Please design a drone's front right folding arm, which is also its front leg. Datum: hinge axis, z = 0 at the eye's underside, x towards the motor; it folds towards −y.

- Hinge: 2.5 mm post; a 7 mm flange above at z = 5; a fixed boss below at z = −2. The shells leave radius 5 round the eye and a slot 5.4 high, whose ends stop the arm 3.5 from the axis.
- Detent: a cam, bore 4.42, pushes up with 19 N. Three 40° lobes stand out from its ring, radii 3.7 to 4.75; tops of ring and lobes at z = 1.85, 52° flanks; with the arm open, one lies 15° from x towards −y. Hold the arm open and 116° folded.
- Motor: axis x = 64.8, base 14.6 across at z = 4, M1.6 holes on radius 5.5 at 90°, 180° and 270°, bell 17.3 across from z = 6.6 to 13.2, blades above it. Thrust 1.1 N.
- Ground: z = −36.8, under a 1.8 rubber foot. One leg may take 2.1 N.
- Inside: six leads, and an upright 28 mm antenna.
- Below: a lamp cover, two 1.4 screws at x = 22 and 42, y = −1.2.

60,000 a year, outdoors.

Stiffness at low weight, and threads for small screws, point to nylon with 30% glass. The arm is moulded hollow and open from below, so the leads are laid in and the tool needs no slides. For this the leads' way takes a corner off the tooth on the −y side, up to 0.4 mm past radius 3.8: over a whole tooth it would leave a pocket from z = 2.7 to 4.1, closed from below, and lock the arm in the tool. Filling that pocket instead would leave 1.65 mm beside the hub, just where two 0.8 mm leads abreast turn in from the neck. The cut flank is one of three that hold the folded arm, and keeps at least 0.75 of its 0.95 mm width where the lobe bears.

The neck decides the strength. It is an inverted channel 7 mm wide with 1.35 mm walls and a 1 mm roof. The drone's whole weight on this leg bends it with 2.1 N × 62 mm = 130 N·mm, about 17 MPa; full thrust gives 8 MPa.

The hub runs from z = 5 to −1.5, so 6.5 mm of bore guides the arm with 0.06 mm of play and still clears the boss. Three teeth hang round it for the cam, and the leads leave between two of them.

The motor sits in a pod with a 1.2 mm floor, its rim 0.5 mm below the bell. The leg tapers and is cored 33 mm deep from the motor's seat, with walls of about 1.1 mm. A socket 2 mm deep at the bottom takes the antenna's end. The solid tip holds the foot's peg.

The part in CadQuery (millimetres):

```python
"""Front right arm. It is drawn with +y toward the side that folds in, and mirrored at the end, so that it folds towards -y."""

import math
import cadquery as cq

WALL = 1.1  # shells
THIN = 1.0  # arms and ribs
DRAFT = 1.0
LEAD_IN = 0.3  # on pins and their holes
PLAY = 0.2  # between mouldings that move or come apart
FIT = 0.06
END_PLAY = 0.5  # between faces that turn on each other and are placed by several pieces: hub and boss, bell and pod
FAR = 150  # beyond every piece
SMALL = {"pilot": 1.1, "boss": 3.0}
ROTOR_X = 78
ROTOR_Y = -55
BELL_TOP = 50
HINGE_X = 22.2
HINGE_Y = -22
NECK_Z = 36.8  # underside of the arm's eye
STOWED = 85  # a folded arm's angle from abeam
REACH = math.hypot(ROTOR_X - HINGE_X, ROTOR_Y - HINGE_Y)
SWEEP = math.degrees(math.atan2(abs(ROTOR_Y - HINGE_Y), ROTOR_X - HINGE_X))
FOLD = STOWED + SWEEP
EYE_R, EYE_ROOM, HUB_D, HUB_FOOT = 4.8, 5.0, 4.3, -1.5  # the hub makes the arm's bore 6.5 long
PIN_D = 2.5
CAM_TOP = 1.85
CAM_LIFT = 0.9
CAM_BEVEL = 0.15
CAM_CATCH = 0.4
LOBES, LOBE_AT, LOBE_HALF, STEEP, SHALLOW = 3, 15, 20, 52, 23
TRACK_R, VALLEY_Z = (3.8, 4.75), 2.2  # the eye's three teeth, and the gaps between them
NECK_H, NECK_HALF, NECK_EDGE = 5, 3.5, 0.5
EYE_PLATE, NECK_WALL, WIRE_WAY_TOP = 1.3, 1.35, 4.1
BEAM_SIDES = (-3.65, 5.2)
BEAM_TOP = (10.6, 10.5)  # at the ramp and at the pod
BEAM_BOTTOM = -0.4
BEAM_CHAMFER = (2.9, 2.0)
STEP = (7.0, 13.8)  # where the beam starts, on its outer and inner side
STEP_LEAN = 22
RAMP = (14.0, 17.0)  # the underside drops from the neck to the beam
GRIPS, GRIP_FROM_MOTOR, GRIP_PITCH, GRIP_SIZE, GRIP_SLANT = 3, 14.5, 3.0, (1.3, 4.2, 0.3), 18
POD_R, POD_BOTTOM = 9.2, 13.6  # depths count from the bell's top
POD_SEAT, POD_FLOOR = 9.2, 1.2
LEG_TOP = [(1.9, -4.7, 1), (6.0, -4.7, 1.4), (8.9, -1.7, 2.5), (8.9, 1.7, 2.5), (6.0, 4.7, 1.4), (1.9, 4.7, 1)]  # about the motor's axis
LEG_TIP = [(2.2, -2.1, 1), (4.9, -2.1, 1.1), (5.8, -1.1, 1.2), (5.8, 1.1, 1.2), (4.9, 2.1, 1.1), (2.2, 2.1, 1)]
BEAM_END_LEAN = 30  # it falls away toward the bell
LEG_CORE, LEG_NOTCH = 33, (1.6, 3)  # depth of its hollow; width and depth of the antenna lead's way into it
FOOT_X, FOOT_SIZE = 4.0, (3.6, 4.1, 1.8)
FOOT_PEG = (1.6, 1.6)
COVER_SCREWS, COVER_SCREW_Y, COVER_WELL = (22, 42), 1.2, 1.4
BELL_H = 6.6
POD_RIM = BELL_H + END_PLAY
BASE_D = 14.6
MOTOR_SCREW_R, MOTOR_SCREW_ANGLES, M16 = 5.5, (90, 180, 270), 1.6
ANTENNA_X, ANTENNA_SIZE = 4.5, (1.2, 28)  # upright in each front leg
ANTENNA_END = POD_SEAT + LEG_CORE + 2  # it is glued into a socket below the leg's hollow


def outline(corners, inset=0.0):
    """A closed line through anticlockwise corners (x, y, radius), moved in by inset."""
    points, turns = [cq.Vector(x, y, 0) for x, y, _ in corners], []
    for before, here, after, (_, _, radius) in zip(points[-1:] + points, points, points[1:] + points[:1], corners):
        a, b = (here - before).normalized(), (after - here).normalized()
        angle = math.atan2(a.cross(b).z, a.dot(b))
        here = here + cq.Vector(-a.y - b.y, a.x + b.x, 0) * (inset / (1 + a.dot(b)))
        radius = radius and max(radius - inset * math.copysign(1, angle), 0.2)
        run = radius * abs(math.tan(angle / 2))
        turns.append((here - a * run, a, here + b * run))
    edges = []
    for (start, way, end), following in zip(turns, turns[1:] + turns[:1]):
        if (end - start).Length > 1e-6:
            edges.append(cq.Edge.makeTangentArc(start, way, end))
        edges.append(cq.Edge.makeLine(end, following[0]))
    return cq.Wire.assembleEdges(edges)


def rect(x0, x1, y0, y1, r=0):
    return [(x0, y0, r), (x1, y0, r), (x1, y1, r), (x0, y1, r)]


def lean(height, draft=DRAFT):
    return abs(height) * math.tan(math.radians(draft))


def stack(levels, plane="XY"):
    """A loft through levels (corners, inset, height)."""
    place = cq.Location(cq.Plane.named(plane))
    wires = [outline(corners, inset).moved(place * cq.Location((0, 0, z))) for corners, inset, z in levels]
    return cq.Workplane(obj=cq.Solid.makeLoft(wires, True))


def block(corners, z0, z1, inset=0.0, draft=DRAFT):
    """A prism that has its full size at z0 and narrows toward z1."""
    return stack([(corners, inset, z0), (corners, inset + lean(z1 - z0, draft), z1)])


def post(x, y, d, z0, z1, draft=DRAFT):
    """A boss or core pin that has its diameter at z0 and narrows toward z1."""
    (low, r0), (high, r1) = sorted([(z0, d / 2), (z1, d / 2 - lean(z1 - z0, draft))])
    base, up = cq.Vector(x, y, low), cq.Vector(0, 0, 1)
    if not draft:
        return cq.Workplane(obj=cq.Solid.makeCylinder(d / 2, high - low, base, up))
    return cq.Workplane(obj=cq.Solid.makeCone(r0, r1, high - low, base, up))


def box(x0, x1, y0, y1, z0, z1):
    return cq.Workplane("XY", origin=(x0, y0, z0)).box(x1 - x0, y1 - y0, z1 - z0, centered=False)


def around(x, y, width, length, r=0):
    return rect(x - width / 2, x + width / 2, y - length / 2, y + length / 2, r)


def polar(radius, angle, z=0):
    return cq.Vector(radius * math.cos(math.radians(angle)), radius * math.sin(math.radians(angle)), z)


def beam_top(x):
    """The height of the beam at x, between its values at the ramp and at the pod."""
    root, tip = BEAM_TOP
    return root + (tip - root) * (x - RAMP[1]) / (REACH - POD_R - RAMP[1])


def neck(inset, x0, z0, z1):
    """The bar that runs from the eye into the beam."""
    low, top = (NECK_HALF - inset - lean(z, DRAFT * 0.6) for z in (z0, z1))
    bar = (
        cq.Workplane("YZ", origin=(x0, 0, 0))
        .polyline([(-low, z0), (low, z0), (top, z1), (-top, z1)])
        .close()
        .extrude(RAMP[1] + 2 - x0)
    )
    return bar if inset else bar.edges("|X").edges(">Z").fillet(NECK_EDGE)


def beam(inset=0.0):
    """The chamfered beam, from its slanted step to the motor's axis, running on below."""
    (outer, inner), (wide, high), low, levels = BEAM_SIDES, BEAM_CHAMFER, -9, []
    for x in (0, REACH):
        top = beam_top(x)
        corners = [
            (outer - lean(low), low, 0),
            (inner + lean(low), low, 0),
            (inner - lean(top), top, 0.7),
            (outer + wide, top, 1),
            (outer + lean(top - high), top - high, 1),
        ]
        levels.append((corners, inset, x))
    solid = stack(levels, "YZ")
    along = cq.Vector(STEP[1] - STEP[0], inner - outer, 0).normalized()
    for slope in (DRAFT, STEP_LEAN):
        normal = cq.Vector(along.y, -along.x, -lean(1, slope)).normalized()
        origin = cq.Vector(STEP[0], outer, NECK_H - 0.4) + normal * (2.2 * inset)  # a stout wall takes the neck's load
        solid = solid.intersect(cq.Workplane(cq.Plane(origin, along, normal)).rect(2 * FAR, 2 * FAR).extrude(FAR))
    return solid


def pod_z(depth):
    return BELL_TOP - NECK_Z - depth


def leg(inset=0.0):
    top, tip = pod_z(POD_BOTTOM), FOOT_SIZE[2] - NECK_Z
    levels = [(LEG_TOP, inset - 0.1, pod_z(POD_SEAT - 1)), (LEG_TOP, inset, top - 0.3), (LEG_TIP, inset, tip)]
    return stack(levels).translate((REACH, 0, 0))


def arm_outside():
    rim, seat, bottom = pod_z(POD_RIM), pod_z(POD_SEAT), pod_z(POD_BOTTOM)
    arm = (
        beam()
        .cut(post(REACH, 0, 2 * POD_R + 0.2, rim, 15, -BEAM_END_LEAN))
        .union(neck(0, 0, -1, NECK_H))
        .union(post(0, 0, 2 * EYE_R + 0.05, HUB_FOOT - 1, NECK_H, 0.6 * DRAFT))
        .cut(post(0, 0, PIN_D + FIT, NECK_H + 1, HUB_FOOT - 2, 0))
        .union(post(REACH, 0, 2 * (POD_R - lean(rim - bottom)), rim, -NECK_Z - 1, -DRAFT))
        .cut(post(REACH, 0, 2 * (POD_R - WALL), rim + 1, seat))
        .cut(post(REACH, 0, 2.4, seat + 1, bottom, 0))
    )
    for angle in MOTOR_SCREW_ANGLES:
        p = polar(MOTOR_SCREW_R, angle)
        arm = arm.cut(post(REACH + p.x, p.y, M16 + 0.2, seat + 1, bottom, 0))
    width, length, depth = GRIP_SIZE
    for k in range(GRIPS):
        x, y = REACH - GRIP_FROM_MOTOR - k * GRIP_PITCH, (BEAM_SIDES[0] + BEAM_CHAMFER[0] + BEAM_SIDES[1]) / 2 - 0.2
        grip = block(around(0, 0, width, length, 0.3), 0, 1, 0, -5)
        arm = arm.cut(grip.rotate((0, 0, 0), (0, 0, 1), GRIP_SLANT).translate((x, y, beam_top(x) - depth)))
    return (
        arm.cut(leg(THIN + 0.1).intersect(box(-FAR, FAR, -FAR, FAR, seat - LEG_CORE, FAR)))
        .cut(post(REACH + ANTENNA_X, 0, ANTENNA_SIZE[0] + PLAY, seat - LEG_CORE + 1, pod_z(ANTENNA_END)))
        .cut(block(around(REACH + 2.2, 0, 3.6, LEG_NOTCH[0]), seat + 0.5, seat - LEG_NOTCH[1]))
    )


def climb(rise, slope):
    """The degrees that a flank of this slope takes for that rise."""
    return math.degrees(rise / math.tan(math.radians(slope)) / (sum(TRACK_R) / 2))


def cam_sector(flank, base, r0, r1):
    """A piece of face cam between the level base and a flank of (angle, z), whose faces are radial."""
    sections = [
        cq.Wire.makePolygon([polar(r0, angle, base), polar(r1, angle, base), polar(r1, angle, z), polar(r0, angle, z)], close=True)
        for angle, z in flank
    ]
    return cq.Workplane(obj=cq.Solid.makeLoft(sections, True))


def eye_teeth():
    """They hang under the eye. A lobe of the cam lies against one flank with the arm open, and against the other with it folded."""
    shoulder, crest = CAM_TOP - CAM_BEVEL, CAM_TOP - CAM_LIFT
    knee, middle, half = shoulder - CAM_CATCH, LOBE_AT - FOLD / 2, FOLD / 2 - LOBE_HALF
    flank = [
        (half + climb(CAM_CATCH, STEEP), shoulder + CAM_CATCH),
        (half - climb(CAM_CATCH, STEEP), knee),
        (half - climb(CAM_CATCH, STEEP) - climb(knee - crest, SHALLOW), crest),
    ]
    stations = [(middle - angle, z) for angle, z in flank] + [(middle + angle, z) for angle, z in reversed(flank)]
    tooth = cam_sector(stations, VALLEY_Z + 0.5, TRACK_R[0] - 0.5, EYE_ROOM + 0.5)
    teeth = tooth
    for k in range(1, LOBES):
        teeth = teeth.union(tooth.rotate((0, 0, 0), (0, 0, 1), k * 360 / LOBES))
    band = (
        post(0, 0, 2 * TRACK_R[1], NECK_H, 0, 0)
        .union(post(0, 0, 2 * EYE_ROOM, NECK_H, 0, 0).intersect(box(0, 8, 0.1 - NECK_HALF, 0, 0, NECK_H)))  # the first runs on into the neck's wall
        .cut(post(0, 0, 2 * TRACK_R[0], -1, NECK_H + 1, 0))
    )
    return teeth.intersect(band)


def wire_way():
    """Open from below: from the neck round the hub, and out between two teeth."""
    first, last = LOBE_AT + 360 / LOBES - LOBE_HALF + 4, LOBE_AT + 360 / LOBES + LOBE_HALF
    half = NECK_HALF - NECK_WALL - 0.05
    entry = block([(2, 0.1, 0), (5.1, 0.1, 0), (7, -0.9, 0), (7, half, 0), (4.2, half, 0), (2, 3, 0)], 1, WIRE_WAY_TOP)
    door = block([(p.x, p.y, 0) for p in (polar(2.4, first), polar(6, first), polar(6, last), polar(2.4, last))], 1, WIRE_WAY_TOP)
    return (
        post(0, 0, 2 * TRACK_R[0] - 0.02, 1, WIRE_WAY_TOP, 0.6 * DRAFT)
        .intersect(block(rect(-9, 9, 0.1, 9), 1, NECK_H))
        .union(entry)
        .union(door)
    )


def underside(cover_end):
    """All that lies under the arm's belly: the plate of the eye, the wall of the beam up to the cover's end, and the pod."""
    ramp, wall, bottom = [x + 0.3 * WALL for x in RAMP], BEAM_BOTTOM + WALL, pod_z(POD_BOTTOM)
    line = [
        (-FAR, EYE_PLATE),
        (ramp[0], EYE_PLATE),
        (ramp[1], wall),
        (cover_end, wall),
        (cover_end, 0),
        (cover_end + lean(bottom), bottom),
        (FAR, bottom),
        (FAR, -FAR),
        (-FAR, -FAR),
    ]
    return cq.Workplane("XZ", origin=(0, FAR, 0)).polyline(line).close().extrude(2 * FAR)


def arm_inside():
    bottom = pod_z(POD_BOTTOM)
    cover_end = REACH - POD_R - 0.3
    channel = (
        beam(THIN)
        .intersect(block(rect(-FAR, cover_end - 0.9, -FAR, FAR), -10, 15))
        .cut(post(REACH, 0, 2 * POD_R + 1.4, pod_z(POD_RIM + 1), 15, -BEAM_END_LEAN))
    )
    room = (
        underside(cover_end)
        .union(channel)  # the wires' channel
        .union(neck(NECK_WALL, EYE_ROOM + 1, -1, NECK_H - THIN))
        .union(post(0, 0, 2 * EYE_ROOM, 0, VALLEY_Z))
        .union(block(rect(-FAR, 0, -FAR, FAR), 0, VALLEY_Z))
        .cut(eye_teeth())
        .union(wire_way())  # after the teeth: it takes the corner off one, and leaves no pocket over it
        .cut(post(0, 0, HUB_D, NECK_H - 0.5, HUB_FOOT, 0.5 * DRAFT))
        .union(post(0, 0, PIN_D + FIT + LEAD_IN, HUB_FOOT - 0.05, HUB_FOOT + 0.5, 45))
        .union(block(rect(cover_end - 3, REACH - BASE_D / 2 - 0.1, -2.1, 2.1), bottom - 1, pod_z(POD_RIM + 0.9)))
        .union(post(REACH, 0, 2 * (POD_R - WALL), bottom - 1, pod_z(POD_SEAT + POD_FLOOR)))
    )
    for x in COVER_SCREWS:
        z, r = BEAM_BOTTOM + COVER_WELL + THIN, SMALL["boss"] / 2
        room = room.cut(block(rect(x - r, x + r, COVER_SCREW_Y - r, 8, r - 0.1), z, 14, 0, -0.6 * DRAFT))
        room = room.union(post(x, COVER_SCREW_Y, SMALL["pilot"] + 0.1, z - 1, z + 5, 0))  # wider in filled nylon
    return room.cut(leg()).union(
        post(REACH + FOOT_X, 0, FOOT_PEG[0], -NECK_Z, FOOT_SIZE[2] + FOOT_PEG[1] + PLAY - NECK_Z, 0)
    )


outside = arm_outside()
inside = arm_inside()

result = outside.cut(inside).mirror("XZ")
```
